Design the leg of a 1:12 dollhouse bedside table with a traditional look. One piece must serve all four corners, so 20,000 are needed a year.

Datum: the leg's axis at the floor. "Inner" faces look towards the neighbouring legs.
- The table top rests on the leg at 60 mm.
- Rails 2.5 mm thick meet both inner faces between 42.5 and 60 mm. Those faces must be flat, except for up to 1.2 mm at their lower corners, and 2.75 mm from the axis. The outer face towards the table's front or back lies flush with the rail there, also at 2.75 mm.
- A shelf 3 mm thick has its underside at 23.5 mm. Its corner is cut at 45 degrees, with the cut edge 1.5 mm from the axis towards the table's centre. Beside that edge it clears a shaft up to 5.7 mm across.
- Loads: 2 N down from the top, up to 1 N from the shelf, and 2 N sideways at the foot.
- Use: indoors, handled by collectors.

Rails need flat faces and the traditional look needs a shaped shaft, so the leg is a turned piece with its upper 17.5 mm left as a 5.5 mm square block. It is maple with the grain along its length, turned from square strip, parted at 60 mm, then slotted, sanded and painted.

The block's lower corners are rounded off within 0.8 mm of height, and three beads lie under it. The shaft swells to 5.4 mm, almost the full strip, and narrows to 4.1 mm above a ring and a 3.9 mm foot. The 4.2 mm neck under the block is the critical section: 2 N x 42.5 mm / 7.3 mm³ = 12 MPa, low for maple along the grain.

The shelf sits in a slot 3.2 mm high across the inner corner, with 0.2 mm of play in height. Its floor is 1.3 mm from the axis, which leaves 4.0 mm of wood on the diagonal. Because the slot is symmetrical about that diagonal, the same leg turns to fit any corner.

The model, in CadQuery:

```python
"""Leg. Its inner corner points to +x, +y."""

import math

import cadquery as cq

HEIGHT = 63.5
TOP_T = 3.5
LEG, LEG_H, BLOCK_Z = 5.5, HEIGHT - TOP_T, 42.5
SWELL_D, NECK_D, ANKLE_D, FOOT_D = 5.4, 4.2, 4.1, 3.9
RING_Z, RING_H, SWELL_Z = 4.8, 2.2, 28
GROOVE_Z = (34.5, 37.5, 40)
GROOVE_R, FOOT_R = 0.25, 0.4
POMMEL_D, POMMEL_R = 8, 0.8  # the turned round on the block's lower corners
GLUE = 0.2  # play of a board in its slot
HOUSING = 1.3  # from a leg's axis to the floor of the shelf's slot, across its inner corner
SHELF_T = 3
SHELF_Z = 23.5


def leg_profile():
    """Half section, radius along x: foot, ring, shaft, three beads and pommel."""
    swell, neck, ankle = SWELL_D / 2, NECK_D / 2, ANKLE_D / 2
    below, above = RING_Z - RING_H / 2, RING_Z + RING_H / 2

    # the shaft's lower arc is upright at the swell
    rise, depth = SWELL_Z - above, swell - ankle
    shaft_r = (rise**2 + depth**2) / (2 * depth)
    shaft_x = swell - shaft_r + math.sqrt(shaft_r**2 - (rise / 2) ** 2)

    outline = (
        cq.Workplane("XY")
        .moveTo(0, 0)
        .lineTo(FOOT_D / 2, 0)
        .lineTo(ankle, below)
        .threePointArc((swell, RING_Z), (ankle, above))
        .threePointArc((shaft_x, (above + SWELL_Z) / 2), (swell, SWELL_Z))
        .tangentArcPoint((neck, GROOVE_Z[0]), relative=False)
    )
    for low, high in zip(GROOVE_Z, (*GROOVE_Z[1:], BLOCK_Z)):
        outline = outline.threePointArc((swell, (low + high) / 2), (neck, high))
    outline = (
        outline.lineTo(POMMEL_D / 2, BLOCK_Z)
        .lineTo(POMMEL_D / 2, LEG_H)
        .lineTo(0, LEG_H)
        .close()
    )

    profile = cq.Face.makeFromWires(outline.val())
    grooves = (round(below, 2), round(above, 2), *GROOVE_Z)
    profile = profile.fillet2D(GROOVE_R, [v for v in profile.Vertices() if round(v.Y, 2) in grooves])
    for x, y, radius in ((FOOT_D / 2, 0, FOOT_R), (POMMEL_D / 2, BLOCK_Z, POMMEL_R)):
        corner = min(profile.Vertices(), key=lambda v: math.hypot(v.X - x, v.Y - y))
        profile = profile.fillet2D(radius, [corner])
    return cq.Sketch().face(profile.outerWire())


slot = (
    cq.Workplane("XY")
    .box(LEG, LEG, SHELF_T + GLUE, centered=(True, False, False))
    .translate((0, HOUSING, SHELF_Z))
    .rotate((0, 0, 0), (0, 0, 1), -45)
)

leg = (
    cq.Workplane("XZ")
    .placeSketch(leg_profile())
    .revolve(360, (0, 0, 0), (0, 1, 0))
    .intersect(cq.Workplane("XY").box(LEG, LEG, LEG_H, centered=(True, True, False)))
    .cut(slot)
)

result = leg
```
